- Body of a servo motor: holds the stator, joins two end shields, sheds about 190 W into 40 °C air. 3,000 a year.
- Datum: front face and shaft axis. Rear face at 200 mm.
- Shield spigots, 7 long: 98 across in front, 100 behind. Each shield has four M5 screws on 102 × 66, reaching in up to 15.5, and a 3 mm dowel standing out 4, at (53, −22) in front and (−53, 22) behind, seen from the rear.
- Stator: 100.18 ± 0.05 across, from 42 to 171; peak torque 25 N m. A 3 mm dowel at 166 guides its top notch.
- Front flange: 115 square, with bolts on a 130 circle at 45°; their 13 mm heads sit behind it.
- Connector block, on top at 175, seat 57.5 above the axis: pilot 37.9 × 0.7, 1 mm gasket, four M3 on 33 square, a 14 mm lead opening, an M4 earth screw.
- Nameplate on one side at 50: two 2 mm rivets, 71 apart.
- Coolant splash.

The section is constant and the volume pays for a die, so this is a 6063-T6 extrusion, sawn to 200 mm.

A plain square would cover the flange bolts. The section is therefore a cross with arms 75 wide. Its R8 corner channels clear the bolt heads by about 2 mm, and the arms hold the M5 threads, 17 deep. The wall is 7.5 mm at the middle of each face and 6.3 at the corners. Each face has four shallow grooves.

The bore is 100 from the rear and steps to 98 at 42 mm, which gives the stator a stop. Boring everything from the rear in one set-up keeps both spigots and the stator in line. The stator is 0.18 larger than its bore, so the hot housing shrinks onto it and friction carries the torque.

On top, a milled well 38 across and 1.5 deep centres the block, leaves 0.8 for its 1 mm gasket, and gives the earth screw bare metal.

CAD program (CadQuery, mm):

```python
"""Housing. z = 0 is its front face; z points to the rear and y is up.
Each ..._AT is counted from the flange's mounting face, which lies FLANGE_T ahead of z = 0."""

import cadquery as cq

DOWEL_FIT = 0.02
PITCH = {2.5: 0.45, 3: 0.5, 4: 0.7, 5: 0.8, 6: 1}
TAP_DRILL = {2.5: 2.05, 3: 2.5, 4: 3.3, 5: 4.2, 6: 5}
FRAME = 115
FLANGE_T = 10
HALF = FRAME / 2
TIE_X, TIE_Y = 102, 66  # the four M5 screws of each shield
TIE_THREAD = 17
FRONT_DOWEL, REAR_DOWEL, DOWEL_D, DOWEL_L, DOWEL_IN_SHIELD, DOWEL_SOCKET_D = (53, -22), (-53, 22), 3, 8, 4, 3.1  # they clock the shields
HOUSING_L, ARM_W, CHANNEL_R, EDGE_R = 200, 75, 8, 0.8
GROOVE_W, GROOVES = 3, ((27.5, 4), (33.5, 2))  # from the middle, deep
FRONT_BORE = 98
WELL_D, WELL = 38, 1.5  # a bare, milled well under the connector block takes its pilot, its gasket and the earth lug
LEAD_HOLE_D, LEAD_SPOT, EARTH_SPOT, GUIDE_SPOT = 14, (-4.5, 5), (9.5, 2), (0, -9)  # from the middle of the well
PLATE_AT = 60
RIVET_PITCH, RIVET_D, RIVET_L = 71, 2, 4
STATOR_D = 100
STACK_AT = 52
SLOT_FLOOR = 45.7
BLOCK_AT = 185
FOOT_PITCH = 33
FOOT_THREAD = 6.8


def drill_depth(size, thread):
    return round(thread + 2 * PITCH[size], 1)


def tapped(spots, size, thread, way=-1):
    """The room of blind tapped holes at the spots of a workplane, against its normal or (way=1) along it."""
    holes = spots.circle(size / 2).extrude(way * thread)
    return holes.union(spots.circle(TAP_DRILL[size] / 2).extrude(way * drill_depth(size, thread)))


def frame():
    """The cross that the housing and the rear shield share, with the housing's grooves."""
    arm = ARM_W / 2
    body = (
        cq.Workplane("XY")
        .rect(FRAME, ARM_W)
        .extrude(HOUSING_L)
        .union(cq.Workplane("XY").rect(ARM_W, FRAME).extrude(HOUSING_L))
    )
    for middle, depth in GROOVES:
        body = body.cut(cq.Workplane("XY").rarray(FRAME, 2 * middle, 2, 2).rect(2 * depth, GROOVE_W).extrude(HOUSING_L))
        body = body.cut(cq.Workplane("XY").rarray(2 * middle, FRAME, 2, 2).rect(GROOVE_W, 2 * depth).extrude(HOUSING_L))
    body = (
        body.edges("|Z")
        .filter(lambda e: max(abs(e.Center().x), abs(e.Center().y)) > arm + 1)
        .fillet(EDGE_R)
    )
    return (
        body.edges("|Z")
        .filter(lambda e: max(abs(e.Center().x), abs(e.Center().y)) < arm + 1)
        .fillet(CHANNEL_R)
    )


top = cq.Workplane(cq.Plane(origin=(0, HALF, BLOCK_AT - FLANGE_T), xDir=(-1, 0, 0), normal=(0, 1, 0)))  # under the connector block
side = cq.Workplane(cq.Plane(origin=(-HALF, 0, PLATE_AT - FLANGE_T), xDir=(0, 0, 1), normal=(-1, 0, 0)))
front, rear, seat = FRONT_BORE / 2, STATOR_D / 2, STACK_AT - FLANGE_T

bore = (
    cq.Workplane("XZ")
    .polyline([(0, 0), (front + 1, 0), (front, 1), (front, seat), (rear, seat), (rear, HOUSING_L - 1), (rear + 1, HOUSING_L), (0, HOUSING_L)])
    .close()
    .revolve(360, (0, 0), (0, 1))
)
housing = frame().cut(bore)

for z, way, dowel in ((0, 1, FRONT_DOWEL), (HOUSING_L, -1, REAR_DOWEL)):
    end = cq.Workplane("XY", origin=(0, 0, z))
    housing = housing.cut(tapped(end.rarray(TIE_X, TIE_Y, 2, 2), 5, TIE_THREAD, way))
    housing = housing.cut(
        end.pushPoints([dowel]).circle(DOWEL_SOCKET_D / 2).extrude(way * (DOWEL_L - DOWEL_IN_SHIELD + 1))
    )

housing = housing.cut(top.circle(WELL_D / 2).extrude(-WELL))
for place, diameter in ((LEAD_SPOT, LEAD_HOLE_D), (EARTH_SPOT, 4), (GUIDE_SPOT, DOWEL_D - DOWEL_FIT)):  # through; the earth's is M4
    housing = housing.cut(top.pushPoints([place]).circle(diameter / 2).extrude(SLOT_FLOOR - HALF))
housing = housing.cut(tapped(top.rarray(FOOT_PITCH, FOOT_PITCH, 2, 2), 3, FOOT_THREAD))

rivets = side.pushPoints([(-RIVET_PITCH / 2, 0), (RIVET_PITCH / 2, 0)])
housing = housing.cut(rivets.circle(RIVET_D / 2).extrude(-(RIVET_L + 0.5)))

result = housing
```
